The lower arm of a six-axis handling robot links shoulder and elbow, whose parallel axes are 614 mm apart. It stands to one side of both. Datum in mm: shoulder axis, y sideways, the arm towards −y, z along the arm.

Interfaces and loads:
- Shoulder reducer: 118 output disc with its face at y −71, eight M10 on 90 and a 10 mm locating pin; peak 1,029 N m.
- Elbow reducer: 94 disc with its face at y −93, eight M8 on 70 and a 10 mm pin; peak 612 N m.
- A hard swivel start twists the arm about its length with 600 N m.
- The elbow link sweeps to y −103, within 110 of the elbow axis, and needs two stops there. Its dog carries a pad on each flank, 96 from that axis at y −96. For travel −163° to +88° the stops are 18 wide, with their middles at 217° and 287° from forwards to up.
- Stop pads on the robot's body: 98 from the shoulder axis, y −45, at 209° and −82° from forwards to up; travel −93° to +158°.
- Two 20 mm cable sleeves climb the outer side.
- Every kilogram loads the shoulder. 1,500 a year.

Twist governs this arm, since it stands on one side. An open channel would be too soft, so the middle is a closed box: 112 mm wide, with an 8 mm web and an 8 mm back, 34 mm apart. On a midline of 98 × 42 mm, its torsion constant is about 2 million mm⁴. At 600 N m the shear is 600,000 / (2 × 98 × 42 × 8) = 9 MPa, and 460 mm of box twists about 0.3°.

A356 keeps it light, and sand cores form the hollow. The core is held at both ends, where it runs out behind the hub and the head. Its 1.3 litres are lifted by only some 10 N in the melt, so that suffices. Two 26 mm holes, bored through the web after casting, help to clear out the last of the sand.

The main inner face lies at y −106, 3 mm clear of the elbow link. The hub and head rise from it to the reducers, each with a centring recess 5 mm deep and an 18 mm wall under the screws. Hardened washers have milled seats there.

Two lugs at the head stop the elbow, and a sector above the hub meets the shoulder's pads. The back carries threads for the cable saddles and their cover.

The model, in CadQuery:

```python
"""Lower arm."""

import math
import cadquery as cq

AXES = {"+y": (0, 1, 0), "-y": (0, -1, 0)}
PITCH = {3: 0.5, 4: 0.7, 5: 0.8, 6: 1, 8: 1.25, 10: 1.5, 12: 1.75, 16: 2}  # ISO 261 coarse
CLEAR = {3: 3.4, 4: 4.5, 5: 5.5, 6: 6.6, 8: 9, 10: 11, 12: 13.5, 16: 18}  # ISO 273 medium, except M16, which is 17.5 there
LEAD_IN = 0.5  # chamfer of seats, spigots and shaft ends


def spots(way, at, points):
    """Places (x, z) on the face at a y that looks along way."""
    return [cq.Location(cq.Plane((x, at, z), (1, 0, 0), AXES[way])) for x, z in points]


def polar(r, angle, about=(0, 0)):
    return about[0] + r * math.cos(math.radians(angle)), about[1] + r * math.sin(math.radians(angle))


def circle(pcd, count, first=0, about=(0, 0)):
    return [polar(pcd / 2, first + 360 * k / count, about) for k in range(count)]


def grid(us, vs):
    return [(u, v) for u in us for v in vs]


ARM_LENGTH = 614
AXIS_3 = (0, ARM_LENGTH)
DRAFT, SPOT_FACE = 2, 2
SHOULDER_SEAT = 19
ELBOW_SEAT = -6
BIG = {"face": -90, "carrier": 118, "carrier_pcd": 90, "carrier_screw": 10}  # 412 N m frame
SMALL = {"face": -87, "carrier": 94, "carrier_pcd": 70, "carrier_screw": 8}  # 245 N m frame
CARRIER_SCREWS = 8
CARRIER_RECESS = 5
CARRIER_WALL = 18
CARRIER_SEAL_D, CARRIER_SEAL_DEPTH = 40, 1.5  # an O-ring keeps the grease in the carrier's bore from its screws
CARRIER_WASHERS = {10: (10.5, 22), 8: (8.4, 18)}
CARRIER_DOWEL, CARRIER_DOWEL_LENGTH = 10, 24


# each pattern of holes is (places, d, depth, kind)
def carrier_holes(gear, seat, centre):
    """What the casting on the reducer's carrier is machined to. Grease passes through the reducer between the port here and one beside the motor."""
    face, ring = seat + gear["face"], circle(gear["carrier_pcd"], CARRIER_SCREWS, 0, centre)
    dowel = polar(gear["carrier_pcd"] / 2, -180 / CARRIER_SCREWS, centre)
    return {"carrier seat": (spots("+y", face + CARRIER_RECESS, [centre]), gear["carrier"], CARRIER_RECESS, "seat"),
            "seal seat": (spots("+y", face, [centre]), CARRIER_SEAL_D, CARRIER_SEAL_DEPTH, "bore"),
            "dowel": (spots("+y", face, [dowel]), CARRIER_DOWEL, CARRIER_DOWEL_LENGTH / 2 + 1, "blind ream"),
            "head seats": (spots("-y", face - CARRIER_WALL - 3, [*ring, centre]), CARRIER_WASHERS[gear["carrier_screw"]][1] + 1, 3, "spot"),
            "grease": (spots("-y", face - CARRIER_WALL, [centre]), 6, CARRIER_WALL - CARRIER_SEAL_DEPTH, "tap through"),
            "carrier screws": (spots("-y", face - CARRIER_WALL, ring), CLEAR[gear["carrier_screw"]], CARRIER_WALL, "through")}


CLIP_FOOT = 28
LUG_MIDDLE = 6.5
LUG_LAND = (25, 1)
ZERO_PITCH = 14  # screws of a zero plate
ARM_HALF, ARM_INNER, ARM_OUTER, ARM_RIM = 56, -106, -150, 12
WEB_INNER, WEB_OUTER = -120, -128
ARM_BACK, ARM_WALL, HOLLOW_HALF, MOUTH_HALF, BACK_Z, BACK_RAMP = -170, 8, 44, 34, (84, 546), 44  # behind the web it is a closed box, cored from both ends
HUB_R, HUB_FLAT, HEAD_R, EAR_R, EAR_AT = 87, 84, 64, 11, 67
HEAD_EARS, HUB_EARS = circle(2 * EAR_AT, 4, 0, AXIS_3)[:3], circle(2 * HUB_R, 2)
HUB_FACE, HEAD_FACE = SHOULDER_SEAT + BIG["face"] + CARRIER_RECESS, ELBOW_SEAT + SMALL["face"] + CARRIER_RECESS
ARM_BAYS = [(100, 212), (224, 320), (332, 535)]  # pockets between the cross ribs
WEB_HOLES, WEB_HOLE_D, WEB_PADS, SADDLE_Z = (281, 409), 26, (194, 358), (180, 392)
DIMPLES, DIMPLE, DIMPLE_FLOOR = grid((-32, 32), (279, 436)), (16, 64), -130
ARM_EARTH = (-29, 340)
HORN_HALF, HORN_TIP, HORN_Z = 17, -28, (108, 146)
SHELF_R, SHELF_ANGLES = (91, 102), (76, 116)
ARM_COVER_SCREWS = grid((-38, 38), (140, 280, 420))
HUB_HOLES = carrier_holes(BIG, SHOULDER_SEAT, (0, 0))
HEAD_HOLES = carrier_holes(SMALL, ELBOW_SEAT, AXIS_3)
ARM_LUGS, ARM_LUG_HALF, ARM_LUG_R = (217, 287), 9, 108  # the elbow's dog meets them
ARM_ZERO, HORN_ZERO = polar(94, ARM_LUGS[0], AXIS_3), 130
SADDLE_SCREWS = grid((-CLIP_FOOT, CLIP_FOOT), SADDLE_Z)
ARM_HOLES = {"web": (spots("+y", WEB_INNER + 2, grid((0,), WEB_HOLES)), WEB_HOLE_D, 11, "spot"),
             "ears": (spots("+y", HEAD_FACE, HEAD_EARS), 6, 10, "tap"),
             "fittings": (spots("+y", WEB_INNER + 4, SADDLE_SCREWS), 6, WEB_INNER + 4 - WEB_OUTER, "tap through"),
             "rims": (spots("+y", ARM_INNER, grid((-46, 46), (218, 326))), 5, 10, "tap"),
             "horn zero": (spots("+y", HORN_TIP, grid((0,), (HORN_ZERO - ZERO_PITCH / 2, HORN_ZERO + ZERO_PITCH / 2))), 3, 8, "tap"),
             "head zero": (spots("+y", HEAD_FACE, circle(ZERO_PITCH, 2, ARM_LUGS[0], ARM_ZERO)), 3, 8, "tap"),
             "saddles": (spots("-y", ARM_BACK, SADDLE_SCREWS), 6, ARM_WALL + 4, "tap through"),
             "earth land": (spots("-y", ARM_BACK, [polar(LUG_MIDDLE, 90, ARM_EARTH)]), *LUG_LAND, "spot"),
             "earth": (spots("-y", ARM_BACK + LUG_LAND[1], [ARM_EARTH]), 6, ARM_WALL + 4 - LUG_LAND[1], "tap through"),
             "cover": (spots("-y", ARM_BACK, ARM_COVER_SCREWS), 5, ARM_WALL + 4, "tap through")}


def outline(work, corners):
    """Draws a closed wire through corners (u, v) or (u, v, radius) on a workplane."""
    points = [cq.Vector(c[0], c[1]) for c in corners]
    for k, (corner, here) in enumerate(zip(corners, points)):
        back, on = (points[k - 1] - here).normalized(), (points[(k + 1) % len(points)] - here).normalized()
        radius, half = corner[2] if len(corner) > 2 else 0, back.getAngle(on) / 2
        start, end = here + back * (radius / math.tan(half)), here + on * (radius / math.tan(half))
        work = work.lineTo(start.x, start.y) if k else work.moveTo(start.x, start.y)
        if radius:
            middle = here + (back + on).normalized() * (radius / math.sin(half) - radius)
            work = work.threePointArc((middle.x, middle.y), (end.x, end.y))
    return work.close()


def oblong(u0, u1, v0, v1, radius=0):
    return [(u0, v0, radius), (u1, v0, radius), (u1, v1, radius), (u0, v1, radius)]


def centred(width, height, radius=0, at=(0, 0)):
    return oblong(at[0] - width / 2, at[0] + width / 2, at[1] - height / 2, at[1] + height / 2, radius)


def laid(corners, axis, at):
    """The outline across an axis; its u and v are the other two coordinates in x, y, z order."""
    plane, origin = {"x": ("YZ", (at, 0, 0)), "y": ("XZ", (0, at, 0)), "z": ("XY", (0, 0, at))}[axis]
    return outline(cq.Workplane(plane, origin=origin), corners)


def pad(corners, axis, start, end, draft=0, edge=0):
    """Extrudes an outline along an axis, with draft, and with a radius on the edge of its far end."""
    feature = laid(corners, axis, start).extrude(start - end if axis == "y" else end - start, taper=draft)
    if edge:
        feature = feature.faces((">" if end > start else "<") + axis.upper()).edges().fillet(edge)
    return feature


def discs(radius, centres, start, end, draft):
    """Extrudes discs at centres (x, z) along y, with draft."""
    return cq.Workplane("XZ", origin=(0, start, 0)).pushPoints(centres).circle(radius).extrude(start - end, taper=draft)


def spin(corners, centre, plane="XY"):
    """Revolves corners (r, y) or (r, y, radius) about the line along y through centre (x, z)."""
    work = cq.Workplane(plane, origin=(centre[0], 0, centre[1]))
    return outline(work, corners).revolve(360, (0, 0, 0), (0, 1, 0))


def sink(part, *patterns):
    """Cuts patterns of holes. A blind thread's core hole goes two pitches deeper."""
    for places, d, depth, kind in patterns:
        wall = [(d / 2, 0), (d / 2, -depth), (0, -depth)]
        if kind == "tap":
            core = round(d - PITCH[d] - 0.01, 1)
            wall[2:] = [(core / 2, -depth), (core / 2, -depth - 2 * PITCH[d]), (0, -depth - 2 * PITCH[d])]
        if kind == "seat":
            wall[:1] = [(d / 2 + LEAD_IN, 0), (d / 2, -LEAD_IN)]
        tool = cq.Workplane("XZ").polyline([(0, 0), *wall]).close().revolve(360, (0, 0, 0), (0, 1, 0)).solids().val()
        part = part.cut(cq.Compound.makeCompound([tool.moved(place) for place in places]))
    return part


def blend(body, feature, radius):
    """Joins a feature to the body and fillets the corners that it makes with the body."""
    known = cq.Compound.makeCompound(body.edges().vals() + feature.edges().vals())

    def is_corner(edge):
        return cq.Vertex.makeVertex(*edge.positionAt(0.5).toTuple()).distance(known) > 1e-3

    return body.union(feature).edges().filter(is_corner).fillet(radius)


def arm_room():
    """The hollow of the box, with bosses for the screws in its back, and a mouth into each hub."""
    back = ARM_BACK + ARM_WALL
    room = pad(oblong(-HOLLOW_HALF, HOLLOW_HALF, back, WEB_OUTER, 5), "z", BACK_Z[0] + 10, BACK_Z[1] - 10)
    room = room.union(pad(oblong(-MOUTH_HALF, MOUTH_HALF, back, WEB_OUTER, 5), "z", *BACK_Z))
    for ends in zip(BACK_Z, (30, ARM_LENGTH - 20)):
        room = room.union(pad(oblong(-MOUTH_HALF, MOUTH_HALF, ARM_BACK - 10, WEB_OUTER, 5), "z", *ends))
    for x, z in DIMPLES:
        room = room.cut(pad(centred(DIMPLE[0] + 26, DIMPLE[1] + 12, 12, (x + math.copysign(7, x), z)), "y", WEB_OUTER, DIMPLE_FLOOR - ARM_WALL + 1, 10, edge=5))
    return room.cut(discs(8.5, [*SADDLE_SCREWS, *ARM_COVER_SCREWS, ARM_EARTH], back, back + 4, 20))


def arm_lug(angle, reach=ARM_LUG_R):
    corners = oblong(HEAD_R - 10, reach, -ARM_LUG_HALF, ARM_LUG_HALF, 4)
    return [(*polar(v, angle + 90, polar(u, angle, AXIS_3)), radius) for u, v, radius in corners]


def lower_arm_casting():
    arm = pad(oblong(-ARM_HALF, ARM_HALF, 0, ARM_LENGTH), "y", ARM_INNER, ARM_OUTER, 3)
    for radius, top, face, centre, plane in ((HUB_R, 66, HUB_FACE, (0, 0), "left"), (HEAD_R, 57, HEAD_FACE, AXIS_3, "right")):
        hub = spin([(0, face), (radius - 1, face), (radius, ARM_INNER), (radius - 1, ARM_INNER - 12, 20), (top, ARM_OUTER), (0, ARM_OUTER)], centre, plane)
        arm = blend(arm, hub, 8)
    for face, centre in [*grid((HEAD_FACE,), HEAD_EARS), *grid((HUB_FACE,), HUB_EARS)]:
        arm = arm.union(spin([(0, face), (EAR_R, face), (EAR_R + 1, ARM_INNER), (EAR_R + 0.6, ARM_INNER - 12, 10), (0, ARM_INNER - 12)], centre))

    root, crest = [ARM_HALF - (ARM_INNER - y) * math.tan(math.radians(3)) for y in (ARM_OUTER, ARM_BACK)]
    back = pad([(-root, ARM_OUTER), (-crest, ARM_BACK, 6), (crest, ARM_BACK, 6), (root, ARM_OUTER)], "z", 0, ARM_LENGTH)
    back = back.intersect(pad([(ARM_OUTER, BACK_Z[0] - BACK_RAMP), (ARM_BACK, BACK_Z[0] - 8, 20), (ARM_BACK, BACK_Z[1] + 8, 20), (ARM_OUTER, BACK_Z[1] + BACK_RAMP)], "x", -ARM_HALF, ARM_HALF))
    arm = arm.union(back)

    arm = arm.union(pad(arm_lug(ARM_LUGS[0]), "y", ARM_INNER, HEAD_FACE, 1.2))
    for reach, depth in ((ARM_LUG_R, 3), (HEAD_R + 20, 16)):  # the first lug's back, and its rib
        arm = arm.union(pad(arm_lug(ARM_LUGS[0], reach), "y", ARM_INNER, ARM_INNER - depth, DRAFT))
    for low, high in ARM_BAYS:
        arm = arm.cut(pad(oblong(ARM_RIM - ARM_HALF, ARM_HALF - ARM_RIM, low, high, 14), "y", ARM_INNER, WEB_INNER, 12, edge=6))
    arm = arm.union(pad(arm_lug(ARM_LUGS[1]), "y", WEB_INNER - 1, HEAD_FACE - 1, 1.2))
    for centre in DIMPLES:
        arm = arm.cut(pad(centred(*DIMPLE, 7.5, centre), "y", WEB_INNER + 4, DIMPLE_FLOOR, 8, edge=4))
    arm = arm.union(discs(7.5, SADDLE_SCREWS, WEB_INNER - 1, WEB_INNER + 4, 10))
    arm = arm.union(discs(WEB_HOLE_D / 2 + 8, grid((0,), WEB_HOLES), WEB_INNER - 1, WEB_INNER + 2, 40))
    for z in WEB_PADS:  # raised pads on the web
        arm = arm.union(pad(centred(38, 22, 8, (0, z)), "y", WEB_INNER - 1, WEB_INNER + 6, 20, edge=4))

    # the horn with the zero mark, and the sector that meets the stops
    horn = cq.Solid.makeLoft([laid(oblong(-HORN_HALF - 3, HORN_HALF + 3, 93, 166, 5), "y", WEB_INNER - 1).val(),
                              laid(oblong(-HORN_HALF + 2, HORN_HALF - 2, 96, HORN_Z[1], 4), "y", HORN_TIP).val()])
    arm = blend(arm, cq.Workplane(obj=horn), 3)
    sector = (
        cq.Sketch()
        .circle(SHELF_R[1] + 2)
        .circle(SHELF_R[0] - 1, mode="s")
        .polygon([(0, 0), polar(200, SHELF_ANGLES[0]), polar(200, SHELF_ANGLES[1]), (0, 0)], mode="i")
        .vertices()
        .fillet(4)
    )
    arm = arm.union(cq.Workplane("XZ", origin=(0, WEB_INNER - 1, 0)).placeSketch(sector).extrude(WEB_INNER - 1 - (HORN_TIP - 2), taper=1.2))
    arm = arm.union(pad([(0, 40), *(polar(SHELF_R[0] + 6, angle) for angle in (SHELF_ANGLES[0] + 2, sum(SHELF_ANGLES) / 2, SHELF_ANGLES[1] - 2))], "y", ARM_INNER, HUB_FACE - 3, 1.5))

    # the hollow, and the pockets for the carriers' screws
    arm = arm.cut(arm_room())
    for radius, face, centre in ((58, HUB_FACE, (0, 0)), (46, HEAD_FACE, AXIS_3)):
        floor = face - CARRIER_RECESS - CARRIER_WALL - SPOT_FACE
        arm = arm.cut(spin([(0, floor), (radius, floor, 2.5), (radius + 3, ARM_BACK), (0, ARM_BACK)], centre))
    return arm


arm = lower_arm_casting()
arm = arm.cut(pad(centred(60, 400), "z", -HUB_FLAT, -HUB_R - 1))  # where the gate is cut off
arm = sink(arm, *HUB_HOLES.values(), *HEAD_HOLES.values(), *ARM_HOLES.values())

result = arm
```
